- Housing for two depth cameras on a sweeper's nose: one looks ahead, one at the floor.
- Datum: a point on the nose wall; u sideways, v up the wall, w outward.
- Wall: plastic, bowed to a 2,600 mm radius. Screws of 3.5 mm come through it from inside at u ±91, v 32 and u ±56, v −34.
- Cameras: 92 × 22 × 20 mm, lenses within 63 × 9 mm. Glass centres: v 30, w 28, facing straight out; v −28, w 29, facing 63° downward.
- Their common bracket screws on at u ±60, v 30, w 8, also with 3.5 mm screws.
- Room: w up to 60, so that it doesn't stand far ahead of the bumper.
- Dust and light knocks. 600 a year.

The two viewing directions set the section. A lower face, square to the second camera, rises to a ridge 53 mm off the wall; from there the upper face slopes back. Edges are rounded to 7 mm for knocks.

I mould it in ABS with a 2.5 mm wall, open toward the nose, and shape its rim to the 2,600 mm bow. Four bosses, 6.4 mm across at the tip, meet the wall screws, and two more, which end 8 mm off the wall, carry the bracket. All have 2.7 mm pilot holes and stand along the mould's draw, so no screw shows outside.

Each camera looks through a slot about 88 mm long, flared by 12° so that the edge stays out of view. A border 4 mm wide, sunk 1 mm, runs round it. The front window forms as the mould opens. The lower one faces too far down for that, so a slide draws it downward.

The part in FreeCAD (millimetres):

```python
"""Front pod. X, Y and Z are u, v and w."""

import math
import FreeCAD as App
import Part
from FreeCAD import Vector

NOSE_R = 2600
POD_WALL, POD_EDGE, BOSS_D, PILOT_D = 2.5, 7, 7, 2.7
FRONT_POD = [(-46, 0), (-18, 55), (46.5, 30), (47, 0)]  # section: up and out from the wall
FRONT_POD_FLANK = (94, 0.3, 0.53)  # half width, and what it gains upward and loses outward
FRONT_POD_SCREWS = [(91, 32), (56, -34)]
FRONT_POD_POST = (60, 30, 8)  # bosses of the camera brackets
CAMERA = (92, 22, 20)
WINDOW = (88, 20)
SURROUND, SURROUND_DEPTH = 4, 1  # a sunk border runs round each window


def facet(a, b, along, sink=0.0):
    """A point on the pod's face from a to b, at the share along, and the normal that points out."""
    run = Vector(0, b[0] - a[0], b[1] - a[1])
    normal = Vector(1, 0, 0).cross(run)
    normal.normalize()
    return Vector(0, a[0], a[1]) + run * along - normal * sink, normal


def front_cameras():
    """The centres of the two lenses in the front pod."""
    upper = Vector(0, FRONT_POD_POST[1], FRONT_POD_POST[2] + CAMERA[2])
    lower, _ = facet(*FRONT_POD[:2], 0.56, POD_WALL + 0.5)
    return upper, lower


def pod_form(wall=0.0):
    """The pod's outer form, with its faces moved in by wall; it is carried on into the wall of the body."""
    half, gain, loss = FRONT_POD_FLANK
    planes = [facet(a, b, 0.5) for a, b in zip(FRONT_POD, FRONT_POD[1:])]
    planes += [(Vector(side * half, 0, 0), Vector(side, -gain, loss)) for side in (1, -1)]
    form = Part.makeBox(300, 160, 92, Vector(-150, -80, -12))
    for point, normal in planes:
        outside = Part.makeBox(600, 600, 300, Vector(-300, -300, -wall))
        place = App.Placement(point, App.Rotation(Vector(0, 0, 1), normal))
        form = form.cut(outside.transformed(place.toMatrix()))
    form = form.Solids[0]
    return form.makeFillet(POD_EDGE - wall, [e for e in form.Edges if e.CenterOfMass.z > 0])


def pod_seat():
    """The wall under a pod."""
    return Part.makeCylinder(NOSE_R, 400, Vector(0, 200, 0.05 - NOSE_R), Vector(0, -1, 0))


def pod_room():
    """The inside of a pod, round its bosses."""
    u, v, w = FRONT_POD_POST
    spots = [(x, y, -3) for x, y in FRONT_POD_SCREWS] + [(u, v, w)]
    bosses = [Vector(side * x, y, z) for x, y, z in spots for side in (1, -1)]
    inside = pod_form(POD_WALL)
    room = inside
    for spot in bosses:
        room = room.cut(Part.makeCone(BOSS_D / 2 - 0.3, BOSS_D / 2 + 0.3, 60, spot))
    for spot in bosses:
        room = room.fuse(Part.makeCone(PILOT_D / 2 + 0.05, PILOT_D / 2 - 0.35, 40, spot).common(inside))
    return room


def flared_slot(length, width, height, taper, start):
    """A slot along X that widens upward from Z = start."""
    c, r = (length - width) / 2, width / 2
    top = r + height * math.tan(math.radians(taper))
    middle = Part.Face(Part.makePolygon([
        Vector(-c, -r, start),
        Vector(-c, r, start),
        Vector(-c, top, start + height),
        Vector(-c, -top, start + height),
        Vector(-c, -r, start),
    ])).extrude(Vector(2 * c, 0, 0))
    end = Part.makeCone(r, top, height, Vector(0, 0, start), Vector(0, 0, 1), 180)
    right = end.rotated(Vector(0, 0, 0), Vector(0, 0, 1), -90).translated(Vector(c, 0, 0))
    left = end.rotated(Vector(0, 0, 0), Vector(0, 0, 1), 90).translated(Vector(-c, 0, 0))
    return middle.fuse(right).fuse(left).removeSplitter()


def pod_windows():
    """The flared plugs of the windows and their borders: those drawn along Z first."""
    floor = pod_form(SURROUND_DEPTH)

    def plug(place, height, taper, start=-5):
        border, opening = [
            flared_slot(WINDOW[0] - 2 + 2 * grow, height - 2 + 2 * grow, 30, taper, start).transformed(place.toMatrix())
            for grow in (SURROUND, 0)
        ]
        return border.cut(floor).fuse(opening)

    upper, lower = front_cameras()
    return [
        plug(App.Placement(upper, App.Rotation()), WINDOW[1], 12, -1),
        plug(App.Placement(lower, App.Rotation(Vector(1, 0, 0), 90)), WINDOW[1] - 2, 12),
    ]


pod = pod_form()
for tool in [pod_room(), pod_seat(), *pod_windows()]:
    pod = pod.cut(tool)

result = pod
Part.show(result)
```
